- Holds a small loudspeaker against the grille in the back of a toy's head, without buzzing and through drops.
- Datum: the free ends of two bosses on the head's wall, 39 mm apart, each with a 1.55 mm pilot bore. The speaker is centred between them.
- Speaker: 28 mm across, 5.5 g. The back of its flat rim lies 3 mm beyond the datum, toward the wall. Behind the rim the basket is 23.4 mm across, and the magnet reaches 0.9 mm back past the datum.
- Only the outer 2.3 mm of the rim may be pressed.
- Two leads come off the back of the basket.
- Indoor use, no heat.
- One per toy, 100,000 a year.

The rim is the only place to press, and it lies 3 mm deeper than the bosses. So the clamp is a flat bar with a ring standing on it. The ring is 2.5 mm high and 27.8 mm across, with a bore of 24.8 mm. Through a foam ring on its end, it presses the rim all the way round, and it clears the basket by 0.7 mm a side.

The bore goes right through. The magnet stands in it, and the leads come out without a notch.

The bar is 45 mm long, 6 mm wide and 1.5 mm thick, and widens to a 30.4 mm disc round the ring. Its ends lie on the bosses, with 2.2 mm holes for two small screws. Because the ring ends 0.5 mm short of the rim, the screws pull the ends flat before it gets there, and can't crush the basket.

A bare ring of the full 3 mm doesn't press the speaker: if it comes out only 0.1 mm short, the speaker is loose by as much, and can buzz. So the ring carries a 1 mm ring of soft, self-adhesive polyurethane foam, as wide as its end, which the screws squeeze to 0.5 mm. If the clamp comes out 0.1 mm short, the foam is still squeezed by 0.4 mm.

It is moulded in ABS. All its faces draw in one direction, so the mould is a plain two-part one.

CAD program (build123d, mm):

```python
"""Speaker clamp. Its ears lie on z = 0, and its ring presses the speaker's rim through a ring of foam."""

import math
from build123d import *

RIB = 1.5  # thickness of the bar and its disc
DRAFT = 0.6  # degrees, on all sides and holes
SLOPE = math.tan(math.radians(DRAFT))
SMALL_CLEAR = 2.2
SPEAKER_D = 28  # outside diameter
SPEAKER_RIM_H = 0.6  # gasket thickness
SPEAKER, SPEAKER_EDGE, SPEAKER_SCREW, CLAMP_Y = (45.2, 121), SPEAKER_RIM_H + 0.5, 19.5, 41.1
FOAM = 0.5  # room for the foam between ring and rim; it is 1 mm thick before it is squeezed


def at_z(z):
    return Plane.XY.offset(z)


def both(x, *rest):
    return [(-x, *rest), (x, *rest)]


def cone(a, b, d, grow=1):
    """A round from a to b, d across at a, that widens (1) or narrows (-1) by the draft, or stays as it is (0)."""
    a, b = Vector(a), Vector(b)
    long, at = (b - a).length, Plane(a, z_dir=b - a)
    return Solid.make_cone(d / 2, d / 2 + grow * SLOPE * long, long, at) if grow else Solid.make_cylinder(d / 2, long, at)


def pin_z(x, y, z0, z1, d, grow=1):
    return cone((x, y, z0), (x, y, z1), d, grow)


with BuildPart() as clamp:
    with BuildSketch(at_z(-RIB)):
        SlotCenterToCenter(2 * SPEAKER_SCREW, 6)
    extrude(amount=RIB, taper=DRAFT)
    add(pin_z(0, 0, 0, -RIB, SPEAKER_D + 2.4))
    add([pin_z(x, y, -RIB, 0, SMALL_CLEAR) for x, y in both(SPEAKER_SCREW, 0)], mode=Mode.SUBTRACT)
    add(pin_z(0, 0, SPEAKER[0] - SPEAKER_EDGE - CLAMP_Y - FOAM, -1, SPEAKER_D - 0.2))
    add(pin_z(0, 0, -RIB, 5, SPEAKER_D - 3.2), mode=Mode.SUBTRACT)

result = clamp.part
```
